- One of two posts that hold a lift motor's plate above a robot's floor plate and keep its pinion in mesh.
- Datum: floor plate's top face. The motor plate's underside is 63.06 above it.
- Both plates have round seats 28 across and 2.5 deep, facing each other, on one axis.
- An M8 screw comes through each plate into the post: 14.6 mm long past the lower seat, 19.6 past the upper one.
- The pinion's tooth force pushes and twists the motor plate. The harder loaded post takes up to 2.4 kN sideways.
- 400 a year, indoors.

The post sets both the height of the motor plate and its position, so its ends do the locating, not the screws. It is turned from S235 bar to 27.92 mm, which enters the 28 mm seats with 0.08 play. Its length is 63.06 plus twice 2.5, or 68.06. Chamfers of 0.6 lead it in.

A post takes up to 2.4 kN at the upper plate. As a plain cantilever that is 2.4 × 63 = 151 N m at the floor, or about 71 MPa in the section weakened by the thread. Mild steel is enough.

Both ends are drilled and tapped M8, 24 deep, more than either screw needs. The two drilled holes leave about 8.5 mm of solid metal between them. Both ends are the same, so the post cannot go in upside down. Zinc plating keeps rust off.

CAD program (CadQuery, mm):

```python
"""Motor pillar. z = 0 is its lower end, 2.5 below the floor plate's top face."""

import cadquery as cq

MID_PLATE = 7.94
PITCH = {3: 0.5, 4: 0.7, 5: 0.8, 6: 1, 8: 1.25, 10: 1.5, 12: 1.75}
BASE_UNDER = 25
BASE_Z = BASE_UNDER + MID_PLATE
PILLAR_D = 28
PILLAR_PLAY = 0.08
PILLAR_THREAD = 24
PILLAR_SUNK = 2.5
MOTOR_PLATE_Z = 96


def blind(d, deep):
    """A blind tapped hole below z = 0: the thread, then the tap drill and its point."""
    core, drilled = (d - PITCH[d]) / 2, deep + 3 * PITCH[d]
    return (
        cq.Workplane("XZ")
        .polyline([(0, 0), (d / 2, 0), (d / 2, -deep), (core, -deep), (core, -drilled), (0, -drilled - 0.6 * core)])
        .close()
        .revolve(360, (0, 0), (0, 1))
    )


PILLAR_H = MOTOR_PLATE_Z - BASE_Z + 2 * PILLAR_SUNK

hole = blind(8, PILLAR_THREAD)

pillar = (
    cq.Workplane("XY")
    .circle((PILLAR_D - PILLAR_PLAY) / 2)
    .extrude(PILLAR_H)
    .faces("<Z or >Z")
    .edges()
    .chamfer(0.6)
    .cut(hole.rotate((0, 0, 0), (1, 0, 0), 180))
    .cut(hole.translate((0, 0, PILLAR_H)))
)

result = pillar
```
